In a medical robot's two small linear drives, this block holds the driven end of a lead screw and the motor folded back beside it; 60 are needed a year, and the screw may push along its axis with 70 N, where the motor's current limit stops it. From the screw's axis, the mounting floor lies 10 mm below, with M3 screws coming up through it 6.5 mm to either side, and, seen from the gears, the motor's axis is 18 mm to the right, which is the centre distance of two equal gears on the block's free face. The screw runs in a 3 x 7 x 3 mm ball bearing; the motor is 15 mm across with a 6 mm pilot and two M2 threads 10 mm apart, its gear starts 4 mm in front of its flange, and a cover is held by an M2 screw from above, 7 mm toward the motor.

Gear mesh depends on the 18 mm between the two axes, so one milled aluminium block carries both seats. It is 37 mm wide, 19 mm high and 8 mm thick.

The motor sits in a 15.1 mm pocket, 5 mm deep, and is centred by its pilot in the 3 mm web that remains. Countersunk screws pass that web, so their heads stay out of the gear's way, and the gear runs 1 mm clear of the block.

The bearing seat is 6.99 mm for a light press and 3 mm deep. Its floor has a 5.8 mm hole, which leaves a ring to take the thrust: 70 / (π/4 × (7² − 5.8²)) = 5.8 MPa.

Two M3 threads enter from below. The cover's M2 thread sits in the solid part between motor and bearing.

The part in FreeCAD (millimetres):

```python
"""Motor block."""

import FreeCAD as App
import Part
from FreeCAD import Vector

PITCH = {2: 0.4, 3: 0.5, 4: 0.7, 5: 0.8, 6: 1, 8: 1.25, 12: 1.75}  # ISO 261 coarse
CLEAR = {2: 2.4, 3: 3.4, 4: 4.5, 5: 5.5, 6: 6.6, 8: 9, 12: 13}  # ISO 273
SUNK_HEAD = 2.24  # ISO 10642, times the thread
B683 = (3, 7, 3)
RING_TIGHT = 0.01  # seat of a bearing, ISO 286 N7
LEAD_IN = 0.3
SLIP = 0.05
UP = Vector(0, 0, 1)
DOWN = Vector(0, 0, -1)
LEFT = Vector(-1, 0, 0)
RIGHT = Vector(1, 0, 0)
MODULE = 0.5
GEAR_TEETH = 36
MOTOR_D = 15
MOTOR_PILOT = 6
MOTOR_SCREWS = (-5, 5)
MOTOR_FLANGE = 3
SCREW_HIGH = 10
CENTRES = MODULE * GEAR_TEETH
MOTOR_BLOCK_T = 8
BLOCK_SIDE = 9.5
BLOCK_HIGH = 9
BLOCK_FEET = (-6.5, 6.5)
FOOT_TAP = 6.5
NECK_SCREW = -7


def seats(way, *points):
    """Places on a face whose outward normal is way: a hole goes in from there, and a screw's head bears there."""
    return [(Vector(*p), way) for p in points]


def drill(shape, places, d, depth):
    for p, way in places:
        shape = shape.cut(Part.makeCylinder(d / 2, depth, p, way * -1))
    return shape


def countersink(shape, places, d):
    for p, way in places:
        shape = shape.cut(Part.makeCone(d / 2, 0, d / 2, p, way * -1))
    return shape


def ream(shape, places, d, depth):
    """A round seat with its lead-in."""
    shape = drill(shape, places, d, depth)
    for p, way in places:
        shape = shape.cut(Part.makeCone(d / 2 + LEAD_IN, d / 2 - LEAD_IN, 2 * LEAD_IN, p, way * -1))
    return shape


def tap(shape, places, d, depth, blind=False):
    shape = drill(shape, places, d, depth)
    if blind:
        shape = drill(shape, places, d - PITCH[d], depth + 3 * PITCH[d])
    return shape


def motor_seat(shape, depth):
    motor_screws = seats(LEFT, *[(0, -CENTRES, z) for z in MOTOR_SCREWS])
    shape = ream(shape, seats(RIGHT, (MOTOR_FLANGE + depth, -CENTRES, 0)), MOTOR_D + 0.1, depth)
    shape = drill(shape, seats(LEFT, (0, -CENTRES, 0)), MOTOR_PILOT + SLIP, MOTOR_FLANGE)
    shape = drill(shape, motor_screws, CLEAR[2], MOTOR_FLANGE)
    return countersink(shape, motor_screws, SUNK_HEAD * 2 + 0.1)


p = Part.makeBox(
    MOTOR_BLOCK_T,
    CENTRES + 2 * BLOCK_SIDE,
    SCREW_HIGH + BLOCK_HIGH,
    Vector(0, -CENTRES - BLOCK_SIDE, -SCREW_HIGH),
)
# the two top edges along x
top_edges = [
    e for e in p.Edges
    if abs(e.CenterOfMass.z - BLOCK_HIGH) < 1e-6 and abs(e.CenterOfMass.x - MOTOR_BLOCK_T / 2) < 1e-6
]
p = p.makeFillet(2, top_edges)

p = motor_seat(p, MOTOR_BLOCK_T - MOTOR_FLANGE)
p = ream(p, seats(RIGHT, (MOTOR_BLOCK_T, 0, 0)), B683[1] - RING_TIGHT, B683[2])
p = drill(p, seats(RIGHT, (MOTOR_BLOCK_T, 0, 0)), 5.8, MOTOR_BLOCK_T)
p = tap(p, seats(DOWN, *[(MOTOR_BLOCK_T / 2, y, -SCREW_HIGH) for y in BLOCK_FEET]), 3, FOOT_TAP, blind=True)
p = tap(p, seats(UP, (MOTOR_BLOCK_T / 2, NECK_SCREW, BLOCK_HIGH)), 2, 4.5, blind=True)  # for the cover

result = p.removeSplitter()
Part.show(result)
```
